- Top plate of a car lift: carries 21 kN, spread along its length. Datum: its centre.
- It moves in an opening of 1,308 x 308 mm and must not touch it. Ribs of 60 x 8 mm are welded under its edges.
- Below: two jack heads, 98 mm wide, at x = ±400, each with four M10 threads on a 75 mm circle; four guide posts, 39.8 mm in diameter, with M12 threads at (±580, ±95). All six must bear in one plane.
- The feet of jacks (M12 screws at ±45, ±87 from each jack) and guides (M8 at ±28, ±28 from each post) are tightened last, from above.
- Two M12x1 sensors look up at (±150, -95).
- A pallet lies on top, on a 6 mm pad.
- 80 a year.

Between the jacks, 800 mm apart, the load bends the plate with about 0.8 kN m. At 300 x 12 mm it sees some 110 MPa even without its ribs, so 12 mm of S355 is enough.

The outline is 1,300 x 300 mm, 4 mm clear of the opening all round. Screws for jacks and posts are countersunk, so that no head stands up under the pallet.

Jacks and guides find their places only when the lowered deck lines them up. Their foot screws therefore need a way through the plate: 22 mm holes for the M12 heads and 16 mm for the M8 heads.

Welding the ribs warps the plate. The six seats underneath are milled 1 mm deep afterwards, in one clamping, and so lie in one plane. Four 6.6 mm holes on the centre line hold the plate on the machine. The outline is laser-cut, the holes are drilled in a jig, and the deck is painted.

The model, in CadQuery:

```python
"""Lift deck. The seats of posts and jack heads are milled to one plane once its ribs are welded on. The origin is the middle of its underside; Z points up to the pallet."""

import math
import cadquery as cq

CLEAR = {3: 3.4, 4: 4.5, 5: 5.5, 6: 6.6, 8: 9, 10: 11, 12: 13.5}
SUNK = 2.24  # ISO 10642: head over thread diameter
SIGNAL_X = 150
PIN_D = 40
DECK = (1300, 300, 12)
DECK_R = 2
DECK_SPOT = 1
JACK_HEAD_D = 98
JACK_ACCESS = 22
GUIDE_ACCESS = 16
JACK_X = 400
JACK_FEET = [(x, y) for x in (-45, 45) for y in (-87, 87)]
JACK_HEAD_PCD = 75
JACK_HEAD_SCREWS = [(JACK_HEAD_PCD / 2 * math.cos(math.radians(a)), JACK_HEAD_PCD / 2 * math.sin(math.radians(a))) for a in (0, 90, 180, 270)]
GUIDE_X = 580
GUIDE_Y = 95
GUIDE_FEET = [(x, y) for x in (-28, 28) for y in (-28, 28)]
SENSOR_Y = -95

DECK_JACK_SCREWS = [(s * JACK_X + x, y) for s in (-1, 1) for x, y in JACK_HEAD_SCREWS]
GUIDES = [(s * GUIDE_X, e * GUIDE_Y) for s in (-1, 1) for e in (-1, 1)]
DECK_SENSORS = [(s * SIGNAL_X, SENSOR_Y) for s in (-1, 1)]
JACK_FOOT_SCREWS = [(s * JACK_X + x, y) for s in (-1, 1) for x, y in JACK_FEET]
GUIDE_FOOT_SCREWS = [(gx + x, gy + y) for gx, gy in GUIDES for x, y in GUIDE_FEET]
DECK_SPOTS = [((s * JACK_X, 0), JACK_HEAD_D + 4) for s in (-1, 1)] + [(at, PIN_D + 4) for at in GUIDES]  # (place, diameter)
DECK_TOOLING = [(x, 0) for x in (-630, -250, 250, 630)]  # they hold it on the mill's table


def access_holes(top):
    """The feet of jacks and guides are screwed tight last, through the deck; plugs then close these holes."""
    return (
        top.pushPoints(JACK_FOOT_SCREWS).hole(JACK_ACCESS)
        .pushPoints(GUIDE_FOOT_SCREWS).hole(GUIDE_ACCESS)
    )


deck = (
    cq.Workplane("XY")
    .box(*DECK, centered=(True, True, False))
    .edges("|Z").fillet(DECK_R)
    .faces(">Z").workplane(origin=(0, 0, DECK[2]))
    .pushPoints(DECK_JACK_SCREWS).cskHole(CLEAR[10], SUNK * 10, 90)
    .pushPoints(GUIDES).cskHole(CLEAR[12], SUNK * 12, 90)
    .pushPoints(DECK_SENSORS).hole(12)  # M12x1
    .pushPoints(DECK_TOOLING).hole(CLEAR[6])
)
deck = access_holes(deck)
for at, d in DECK_SPOTS:
    deck = deck.cut(cq.Workplane("XY").moveTo(*at).circle(d / 2).extrude(DECK_SPOT))

result = deck
```
